This rod joins a valve's stem to the piston of its air cylinder. Heights are from the stem's top face, with the piston down.

- The stem has an M8 hole, tapped 15 mm deep.
- A bearing for a 20 mm rod lies from 57 to 66 mm, and a rod O-ring from 68.5 to 72 mm. The rod rises 56 mm through both.
- The piston is aluminium. Its foot is at 74 mm and its top at 90 mm. It has a 12 mm bore, widened to 16.2 mm over its lowest 1.15 mm for a 12 x 1.5 mm O-ring that seals it to the rod, and a recess for an M10 nut from 80.5 mm up.

At 7 bar on the 80 mm piston, the air pushes down with 3.5 kN and pulls up with 3.3 kN. The rod goes in from the top of the barrel with the piston already on it, so the only way to turn it is from its upper end. It works in air, and 300 are needed a year.

The rod is turned from 304 bar, and its 20 mm length is polished for the O-ring. A taper at the foot, 0.7 mm over 2 mm, leads it through the seal.

An M8 stud, 13 mm long, screws into the stem. The relief behind its thread is 6.2 mm in diameter and is the weakest place: 3,300/30.2 = 109 MPa.

At 74 mm the rod steps down to a spigot of 11.95 mm, which centres the piston. The shoulder takes the push and closes the O-ring's recess. Above it an M10 thread carries the nut, and a relief lets the nut run down fully. The thread ends at 89.5 mm, so it stays 0.5 mm below the piston's top and never strikes the cylinder's end.

With the piston fitted, only the top face can be reached. It has a 5 mm hexagon socket, 4 mm deep, broached over a drilled hole that leaves room for the chips.

The part in build123d (millimetres):

```python
"""Piston rod."""

from build123d import *

RUN = 0.05
TOP = 380
COLLAR_T = 4
STUD = 8
STUD_L = 13
BELLOWS_L = 21
BELLOWS_FLANGE_T = 5
LIP_H = 2
BELLOWS_FOOT = TOP + BELLOWS_FLANGE_T + LIP_H
STEM_TOP = BELLOWS_FOOT + BELLOWS_L + COLLAR_T
NECK_T = 20
GLAND_Z = 69
GLAND_T = 17
PISTON_T = 16
PISTON_Z = GLAND_Z + GLAND_T
ROD_D = 20
ROD_SPIGOT = 12
ROD_THREAD = 10
ROD_KEY, ROD_KEY_HOLE = (5, 4), (5.1, 5.5)  # a hexagon key turns or holds the rod from the barrel's top
ROD_L = TOP + NECK_T + PISTON_Z - STEM_TOP


def turned(outside, inside=(), grooves=()):
    """A turned piece from its rising outer and inner profiles, with grooves round the outside."""
    with BuildPart() as body:
        with BuildSketch(Plane.XZ):
            Polygon(*outside, *(inside[::-1] or [(0, outside[-1][1]), (0, outside[0][1])]), align=None)
            for d, start, width in grooves:
                with Locations((d / 2, start)):
                    Rectangle(max(r for r, _ in outside), width, align=Align.MIN, mode=Mode.SUBTRACT)
        revolve(axis=Axis.Z)
    return body.part


STUD_END, STUD_RELIEF = [(STUD / 2 - 1, -STUD_L), (STUD / 2, 1 - STUD_L), (STUD / 2, 0)], (STUD - 1.8, -2.5, 2.5)
ROD_TOP, ROD_RELIEF = ROD_L + PISTON_T - 0.5, (ROD_THREAD - 2.2, ROD_L + 3.7, 3)
ROD_OUT = [*STUD_END, (ROD_D / 2 - 0.7, 0), (ROD_D / 2, 2), (ROD_D / 2, ROD_L - 0.3), (ROD_D / 2 - 0.3, ROD_L), ((ROD_SPIGOT - RUN) / 2, ROD_L),
           ((ROD_SPIGOT - RUN) / 2, ROD_L + 5), (ROD_THREAD / 2, ROD_L + 5), (ROD_THREAD / 2, ROD_TOP - 1), (ROD_THREAD / 2 - 1, ROD_TOP)]


def hexagon(flats, height):
    with BuildPart() as body:
        with BuildSketch():
            RegularPolygon(flats / 2, 6, major_radius=False)
        extrude(amount=height)
    return body.part


with BuildPart() as rod:
    add(turned(ROD_OUT, grooves=[STUD_RELIEF, ROD_RELIEF]))
    with Locations((0, 0, ROD_TOP)):
        Hole(ROD_KEY_HOLE[0] / 2, ROD_KEY_HOLE[1])
    add(Pos(0, 0, ROD_TOP - ROD_KEY[1]) * hexagon(*ROD_KEY), mode=Mode.SUBTRACT)

result = rod.part
```
